We need the body of a swinging spray head that hangs under the drone. A pipe in a rocking cradle swings 22.5 degrees each way inside it and points out below.

Origin on the swing axis, x away from the servo, z up; depths from the front face, in mm. The rear bearing is 16 outside and 5 wide, its inner face 38 deep. Four hanging posts with M4 studs 6 long stand on top at z 33: x -66 and 25, depths 6 and 38. The front cover's M3 screws enter at (-71, 27), (30, 27), (-72, -29) and (42, -13). A hose with an elbow toward -x rises from the pipe, 13 off the axis toward +x, and swings with it. The servo's arm turns about x -45 and must be open to inspection from behind, through a 48 x 40 lid, which four M3 screws hold, 38 x 28 apart about (-44, -12). The arm is 12 wide and reaches 48 below its axis, at z 0. The cradle, when upright, spans x -8 to 25, z -68 to 10 and depths 12 to 30; bosses on its axis, 10.6 across, reach to the bearings.

The jet reacts with 35 N. Everything gets wet. 200 a year.

It has to hold a bearing true, hang from four studs and leave room for a swinging cradle. At 200 a year I mill it from a 6061 block, 124 x 68 mm and 45 mm deep, hollowed from the front, with the bottom left open for the pipe and for drainage.

The back wall is 7 mm. The bearing's seat goes in from inside and leaves 1.3 mm closed behind it, so spray can't get in there. The roof is 11 mm thick, to give the studs 7 mm of thread. A 57 x 22 mm slot in it lets the hose swing, and lies further toward -x than the pipe, where the elbow points.

Behind the servo's arm the back is stepped down by 3 mm for the lid, with a 26 mm opening. Other shallow steps and a seam line mark the back. A weak spot is at the upper front corners: cover and post threads stand 5 mm apart sideways, which leaves 1.5 mm of metal between them.

CAD program (build123d, mm):

```python
"""Spray housing, with the drone's x and z, and y from the pipe's axis: the swing axis runs along y at x -9, z 261, and the front face lies at y -21."""

from build123d import *

PITCH = {3: 0.5, 4: 0.7, 5: 0.8, 6: 1, 8: 1.25, 10: 1.5}  # ISO metric coarse
LEAD_IN = 0.5
BEARING_688 = (8, 10.6, 16, 5)
SWING_X = -9
SWING_Z = 261
HEAD_X, HEAD_STEP, HEAD_Z, HEAD_FRONT, HEAD_REAR, HEAD_WALL = (-86, 25, 38), 272, (226, 294), -21, 24, 7
HEAD_POSTS = [(x, y) for x in (-75, 16) for y in (-15, 17)]
HEAD_SCREWS = [(-80, 288), (21, 288), (-81, 232), (33, 248)]
HOSE_SLOT = (-5.5, 57, 22)  # x, length, width
HEAD_NOTCHES, SEAM_Z, SEAM = [(14, 266), (-20, 258)], 288, (1.6, 0.5)  # inner lower corners of the steps beside the back's raised panel; width of the seam under the top, and its depth below the steps
HATCH_AT = (-53, 249)
HATCH_HOLE = 26
HATCH_SINK = 3
HATCH_TO = -27
HATCH_SCREWS = [(s * 19, t * 14) for s in (1, -1) for t in (1, -1)]
UP = (0, 0, 1)
AHEAD = (0, -1, 0)
ASTERN = (0, 1, 0)
HANG = (Align.CENTER, Align.CENTER, Align.MAX)


def at(x, y, z, way=UP):
    """A place whose z axis points along way."""
    return Location(Plane((x, y, z), x_dir=(0, 1, 0) if abs(way[0]) > 0.99 else Vector(0, 1, 0).cross(Vector(way)) if way[0] else (1, 0, 0), z_dir=way))


def outline(points, plane=Plane.XY):
    """A face inside the points; a third number rounds that corner."""
    with BuildSketch(mode=Mode.PRIVATE) as sketch:
        Polygon(*[p[:2] for p in points], align=None)
        for x, y, radius in (p for p in points if len(p) == 3):
            fillet(sketch.vertices().sort_by_distance((x, y, 0))[0], radius)
    face = sketch.sketch.face()
    return plane * (face if face.normal_at().Z > 0 else -face)


def bore(places, d, depth):
    """Holes that go in from each place, against its z axis."""
    with Locations(*places):
        Cylinder(d / 2, depth, align=HANG, mode=Mode.SUBTRACT)


def tap(places, size, depth):
    """Blind threads at their major diameter, with the drilled hole three pitches deeper."""
    bore(places, size, depth)
    bore(places, size - PITCH[size], depth + 3 * PITCH[size])


def lead_in(places, d):
    with Locations(*places):
        Cone(d / 2, d / 2 + LEAD_IN, LEAD_IN, align=HANG, mode=Mode.SUBTRACT)


def head_outline(y):
    (x0, x1, x2), (z0, z1) = HEAD_X, HEAD_Z
    return outline([(x0, z0, 1), (x2, z0, 1), (x2, HEAD_STEP, 1), (x1, HEAD_STEP, 6.2), (x1, z1, 1), (x0, z1, 1)], Plane.XZ.offset(-y))


def bearing_seat(y, way):
    bore([at(SWING_X, y, SWING_Z, way)], BEARING_688[2] - 0.01, BEARING_688[3])
    bore([at(SWING_X, y, SWING_Z, way)], 13, BEARING_688[3] + 0.7)
    lead_in([at(SWING_X, y, SWING_Z, way)], BEARING_688[2] - 0.01)


HATCH = at(HATCH_AT[0], HEAD_REAR - HATCH_SINK, HATCH_AT[1], ASTERN)

(x0, x1, x2), (z0, z1), back = HEAD_X, HEAD_Z, HEAD_REAR - HEAD_WALL
with BuildPart() as part:
    extrude(head_outline(HEAD_FRONT), HEAD_REAR - HEAD_FRONT, dir=ASTERN)
    room = [(x0 + 10, z0 - 8), (x2 - 4, z0 - 8), (x2 - 4, z0 + 12, 6.2), (x2 - 10, z0 + 19), (x2 - 10, HEAD_STEP - 8, 6.2), (x1 - 4, HEAD_STEP - 3), (x1 - 4, z1 - 11, 6.2), (x0 + 10, z1 - 11, 6.2)]
    extrude(outline(room, Plane.XZ.offset(-HEAD_FRONT)), back - HEAD_FRONT, dir=ASTERN, mode=Mode.SUBTRACT)
    with BuildSketch(Plane.XY.offset(z1)):  # the hose swings in this slot
        with Locations((HOSE_SLOT[0], 0)):
            SlotOverall(*HOSE_SLOT[1:])
    extrude(amount=-14, mode=Mode.SUBTRACT)
    with Locations((HATCH_TO, HEAD_REAR, z0)):  # the inspection cover lies in this step
        Box(HATCH_TO - x0, HATCH_SINK, z1 - z0, align=(Align.MAX, Align.MAX, Align.MIN), mode=Mode.SUBTRACT)
    for (x, z), edge in zip(HEAD_NOTCHES, (x2, x0)):
        extrude(outline([(x, z, 3.1), (edge, z), (edge, z1), (x, z1)], Plane.XZ.offset(-HEAD_REAR)), HATCH_SINK, dir=AHEAD, mode=Mode.SUBTRACT)
    with Locations((0, HEAD_REAR, SEAM_Z)):
        Box(-2 * x0, 2 * (HATCH_SINK + SEAM[1]), SEAM[0], mode=Mode.SUBTRACT)
    bore([HATCH], HATCH_HOLE, HEAD_WALL - HATCH_SINK)
    bore([HATCH * Pos(p) for p in HATCH_SCREWS], 3, HEAD_WALL - HATCH_SINK)
    bearing_seat(back, AHEAD)
    tap([at(x, y, z1) for x, y in HEAD_POSTS], 4, 7)
    tap([at(x, HEAD_FRONT, z, AHEAD) for x, z in HEAD_SCREWS], 3, 6)

result = part.part
```
